A thigh cuff has to ride up and down on a rail as the leg moves, and swivel 20 degrees each way. This part joins the two. Measure outward from the rail's face nearest the thigh: the rail's head is 17 mm wide and 2 mm thick, and its neck 12.4 mm wide, up to the blade at 4.6 mm. From the swivel axis, in its rest position, the rail's stops are 16.5 mm below and 49 mm above; the travel must be 10 mm down and 30 mm up.

On the thigh side, a 5 mm thick hub with a 6.4 mm bore begins 4.4 mm from the rail. Its near face has a recess 2.7 mm deep and 6.35 mm in radius, shaped as the sweep of a 2.4 mm bar through the swivel's range. Above and below the hub, a ridge on the cuff comes within 2.6 mm of the rail. The cuff rocks 20 degrees each way about an upright axis, until the ridge's slope meets this part's flat face. The cuff pushes or pulls with 115 N. Sweat, dust, no grease; 20,000 a year.

Acetal runs dry on the rail, and moulding puts guide, pivot and stops into one piece. The body is 22 mm wide and 58 mm long, with a 17.4 mm channel for the rail's head. Its floor is 2.2 mm thick, which leaves 0.2 mm of play to both rail and ridge. When the cuff pushes, the ridge closes both gaps and presses the floor flat onto the rail.

Four hooks, each 7 mm long and 2 mm thick, reach 2.1 mm over the head. If the cuff pulls with 115 N at the swivel axis, the lower pair takes most of it, 48 N each, and bends at about 13 MPa. Their places also set the travel: the lower pair ends 6.5 mm below the axis and the upper pair 19 mm above, which leaves exactly 10 and 30 mm to the stops. Windows in the floor under the hooks let the mould's core form their undersides, so no slides are needed.

On the other face a 6.1 mm stud passes through the hub, and a screw with a large washer in its end keeps the hub on. A bar 12 x 2.4 mm across the stud's foot lies in the hub's recess and ends the swivel. Raised pads on both flanks give the fingers a hold.

CAD program (CadQuery, mm):

```python
"""Slider. X runs across the rail, Y up from the swivel axis, and Z outward from the middle of the thigh: the rail's near face is at Z = 81.9."""

import math
import cadquery as cq

DRAFT = 1.0
BLADE_T = 7
ROCK_X = 75
TRUNNION_D = 5
STUD_D = 6.2
KEY_W, KEY_R = 2.4, 6
CUFF_TRAVEL = (-10, 30)
SLIDER_X, SLIDER_W, SLIDER_L, SLIDER_FLOOR, HOOK_L = 79.5, 22, 58, 2.2, 7
RAIL_X = 81.9
RAIL_HEAD = (17, 2)
RAIL_NECK_W = 12.4
RAIL_Z = -16.5
BLADE_X = 90  # the middle of the blade's tip
RAIL_STOP_Z = 49


def level(z):
    return cq.Workplane("XY", origin=(0, 0, z))


TAPPING_PILOT = {2.2: 1.8, 2.9: 2.3, 3: 2.4}
RAIL_TOP = BLADE_X - BLADE_T / 2
SLIDER_WAIST = SLIDER_X + 3.4
STUD_END = ROCK_X - TRUNNION_D / 2 - 0.1
HOOK_SPOTS = [(way * (RAIL_HEAD[0] + RAIL_NECK_W + 0.8) / 4, y) for way in (-1, 1) for y in (RAIL_Z - CUFF_TRAVEL[0] + HOOK_L / 2, RAIL_STOP_Z - CUFF_TRAVEL[1] - HOOK_L / 2)]
HOOK_W, HOOK_Z = (RAIL_HEAD[0] - RAIL_NECK_W) / 2, RAIL_X + RAIL_HEAD[1] + 0.2

floor, top = SLIDER_X + SLIDER_FLOOR, RAIL_TOP - 0.4

outline = cq.Sketch().rect(SLIDER_W, SLIDER_L).vertices().fillet(1.5)
slider = level(SLIDER_WAIST).placeSketch(outline).extrude(SLIDER_X - SLIDER_WAIST, taper=DRAFT)
slider = slider.union(level(SLIDER_WAIST).placeSketch(outline).extrude(top - SLIDER_WAIST, taper=DRAFT))

# finger pads
pads = level(SLIDER_WAIST).box(SLIDER_W + 2.6, 14, 3.4).edges("|X").fillet(1.6).translate((0, -7, 0))
# and a stud at the upper end
studs = level(SLIDER_WAIST).box(SLIDER_W + 1.2, 3, 3).edges("|X").fillet(1.45).translate((0, SLIDER_L / 2 - 4, 0))
slider = slider.union(pads).union(studs)

# the rail's channel, open at the top and both ends
slider = slider.cut(level(floor).rect(RAIL_HEAD[0] + 0.4, 2 * SLIDER_L).extrude(top - floor + 1, taper=-0.6))

# hooks over the rail's head, with windows in the floor below them
hooks = (
    level(HOOK_Z)
    .pushPoints([(x + math.copysign(0.5, x), y) for x, y in HOOK_SPOTS])
    .rect(HOOK_W + 1, HOOK_L)
    .extrude(top - HOOK_Z)
)
hook_windows = level(SLIDER_X).pushPoints(HOOK_SPOTS).rect(HOOK_W + 0.2, HOOK_L + 0.4).extrude(SLIDER_FLOOR)
slider = slider.union(hooks).cut(hook_windows)

# the swivel's shoulder and stud
slider = slider.union(level(SLIDER_X).circle(KEY_R + 0.15).extrude(ROCK_X + TRUNNION_D / 2 + 0.1 - SLIDER_X))
slider = slider.union(level(STUD_END).circle((STUD_D - 0.1) / 2).extrude(SLIDER_X - STUD_END, taper=-0.6))
slider = slider.union(level(SLIDER_X).rect(2 * KEY_R, KEY_W).extrude(ROCK_X - SLIDER_X))  # two keys that end the swivel
slider = slider.cut(level(STUD_END).circle(TAPPING_PILOT[2.9] / 2).extrude(floor - STUD_END))

result = slider
```
